In a robot's neck one servo pans and a second one tilts the head. Design the bracket that carries the tilt servo on the pan servo's output.

The output disc is the datum, z up, y to the rear. It is 22 mm across, with eight M2 threads on a 16 mm circle and an 8 mm centring stub. The tilt axis runs sideways, 25 mm above it, and crosses the pan axis. The tilt servo is 31 mm thick across the robot and 36 mm high, and reaches from y = -11.5 to 39.5. It has M2 threads in both side faces, at y = 15 and 32, 15 mm above and below its axis. On both sides a 22 mm disc turns on the tilt axis and must stay free.

Either servo can stall at 2.5 Nm; the head weighs under 0.3 kg. Two brackets a year, in black.

The servo can be held from both sides, so a U of bent sheet does it with no further pieces. I laser-cut it from 1.9 mm 5052 and bend up two cheeks, 31 mm apart inside, to lie against the servo's faces.

The turning discs decide where the cheeks stand. A disc reaches y = 11, so the cheeks start at y = 12 and run to y = 38, which still covers both rows of threads. They are 43.5 mm high, half a millimetre above the servo.

The bends end 3.8 mm up, and the servo's underside is at 7 mm, so the case never rides on a bend's radius.

The base runs forward to y = -13, just past the pan disc, with its front corners rounded to 8 mm. Its 8 mm pilot is reamed after bending and centres the bracket; four screws on the 16 mm circle are enough for 2.5 Nm, which is 78 N on each.

The model, in OpenSCAD:

```openscad
// Neck cradle. Sits on the pan horn and holds the tilt servo between its cheeks.

$fn = 96;
eps = 0.01;

SHEET = 1.9;
CLEARANCE = 2.4;  // for the M2 screws of horn and case

// Servo: origin on the output axis in the case's front face
width = 36;
thick = 31;
circle_d = 16;  // the horn's tapped holes
pilot = 8;
column = 15;  // the case's tapped holes
rows = [-15, -32];

TILT_RISE = 25;
front = -13;
cheek = 12;
rear = 38;

half = thick / 2 - SHEET;
middle = (cheek + rear) / 2;
top = TILT_RISE + width / 2 + 0.5;

// A block with rounded upright edges, whose axes stand at the given xs and ys.
module rounded(xs, ys, radius, height) {
    hull()
        for (x = xs, y = ys)
            translate([x, y, 0])
                cylinder(r = radius, h = height);
}

// The rear end is round too, but lies within the floor between the cheeks.
module base() {
    rounded([8 - half, half - 8], [front + 8, middle], 8, SHEET);
}

// A block along y that fills the space between the cheeks, down to the given bend radius.
module trough(radius, height, length) {
    translate([0, middle + length / 2, 0])
        rotate([90, 0, 0])
            rounded([-half, half], [2 * SHEET, height], radius, length);
}

// Both cheeks, with their bends of radius SHEET and the floor between them.
module cheeks() {
    intersection() {
        difference() {
            trough(2 * SHEET, top + 1, rear - cheek + 2);
            trough(SHEET, top + 10, rear - cheek + 4);
        }
        translate([-thick, 0, 0])
            rotate([90, 0, 90])
                rounded([cheek + 2, rear - 2], [-5, top - 2], 2, 2 * thick);
    }
}

difference() {
    union() {
        base();
        cheeks();
    }

    // horn pilot
    translate([0, 0, -eps])
        cylinder(d = pilot, h = SHEET + 2 * eps);

    // horn screws
    for (a = [45 : 90 : 315])
        rotate([0, 0, a])
            translate([circle_d / 2, 0, -eps])
                cylinder(d = CLEARANCE, h = SHEET + 2 * eps);

    // servo screws, through both cheeks
    for (y = rows, x = [-column, column])
        translate([0, -y, TILT_RISE + x])
            rotate([0, 90, 0])
                cylinder(d = CLEARANCE, h = thick + 2 * SHEET + 2 * eps, center = true);
}
```
